A milling spindle runs at 10,000 rpm in a front and a rear pair of angular contact bearings. Each pair needs a ring between its inner rings, and one design should serve both: 600 a year for 300 spindles.

- Slide over the shaft's 50 mm journal and turn with it.
- Fill the 8 mm between the inner rings, and match the length of the fixed spacer between the outer rings. The light preload (about 200 N in front) depends on this match.
- Carry the clamping force of the shaft nuts from one inner ring to the next. The rings' shoulders are 59.8 mm across in front and 57.2 mm at the rear; their bores have chamfers of up to 1 mm.
- Leave the space beyond 58 mm diameter free, because oil jets cross it.

What matters here is length: if this ring and its outer partner differ, the bearing preload changes. The two are therefore ground together to 8 mm. The ring is turned from 100Cr6 tube and hardened first, so the nuts' clamping doesn't dent its faces.

The bore is 50.03 mm, which slides over the journal without a press. The bearings' own fits centre the shaft, so this ring needs none.

An outside of 56 mm stays below the smaller bearing shoulder, 57.2 mm, and clear of the oil jets. The same ring therefore fits both pairs. Beside the largest bearing chamfer, which reaches 52 mm, and its own 0.2 mm edge break, it still has a contact band of (55.6 − 52) / 2 = 1.8 mm all round. A larger break on its outer edges would eat into that band.

CAD program (CadQuery, mm):

```python
"""Inner spacer."""

import cadquery as cq

BEARING_BORE = 50
SPACER_W = 8
INNER_SPACER_D = 56
RING_BORE = BEARING_BORE + 0.03  # of what is clamped with the inner rings

spacer = (
    cq.Workplane("XY")
    .circle(INNER_SPACER_D / 2)
    .circle(RING_BORE / 2)
    .extrude(SPACER_W)
    .edges("%CIRCLE")
    .chamfer(0.2)
)

result = spacer
```
